- Front wall of a wire feeder's sheet-steel case. It carries the welding torch's socket.
- Datum: the case's lower near outside corner, y across, z up.
- The case gives inner faces at z 2 (floor), y 150 (far wall), z 163 (top strip, from y 90) and y 2 (lip, up to z 28), with inside corners of R2.
- A removable lid closes the rest. Its inner faces lie at y 0 and z 165, with R24 between them.
- Socket centre at (82, 80): a body of 37 diameter passes through. Its insulating flange, 76 across, has three M4 clearance holes on a 64 circle, the first toward +y. Screws enter from outside, with no access for a spanner behind.
- Load: pull and twist of a 14 mm torch cable.
- Indoor use, IP20.
- 300 a year.

This wall closes the case and takes the torch cable's twist, so it is 2 mm DC01 sheet, which welds readily to a steel case. It is a flat blank, laser cut, and welded in along floor, far wall and top strip.

The outline follows two different neighbours. Under the strip it stops at z 163; from y 89 it steps up to 165 to meet the lid. On the near side it stands at y 2 behind the lip and steps out to 0 above z 29. Both steps leave 1 mm to the case's edges. The R24 corner supports the lid's rounded shoulder.

The socket hole is 38 mm, 0.5 mm clear all round. Three 5.4 mm holes on the 64 mm circle take self-clinching M4 nuts, since nobody can hold a loose nut behind the wall. They are drilled, because the nuts need a close, round hole. Powder coating follows welding.

The part in CadQuery (millimetres):

```python
"""Feeder front, drawn flat from the case's corner: x and y here are the case's y and z, and z runs from the outer face into the case."""

import cadquery as cq

CLINCH = {4: (5.4, 7.9, 2), 6: (8.7, 11, 4)}  # self-clinching nuts: hole, body and its height
FEEDER_Y = (-82, 70)
FEEDER_H = 165
FEEDER_W = FEEDER_Y[1] - FEEDER_Y[0]
CASE_T = 2
CASE_LIP = 28
CASE_STRIP = 62
LID_R = 24
WIRE = (-FEEDER_Y[0], 80)
PORT_BUSH = 37


def end_plate():
    t, w, h = CASE_T, FEEDER_W, FEEDER_H
    outline = [(t, t), (w - t, t), (w - t, h - t), (w - CASE_STRIP - 1, h - t), (w - CASE_STRIP - 1, h), (0, h), (0, CASE_LIP + 1), (t, CASE_LIP + 1)]
    return (
        cq.Workplane("XY")
        .polyline(outline)
        .close()
        .extrude(t)
        .edges("|Z and (>X or <Y)")
        .fillet(t)
        .edges("|Z and <X and >Y")
        .fillet(LID_R)
        .faces(">Z")
        .workplane(origin=(*WIRE, t))
        .hole(PORT_BUSH + 1)
    )


front = (
    end_plate()
    .faces(">Z")
    .workplane(origin=(*WIRE, CASE_T))
    .polarArray(64 / 2, 0, 360, 3)
    .hole(CLINCH[4][0])
)

result = front
```
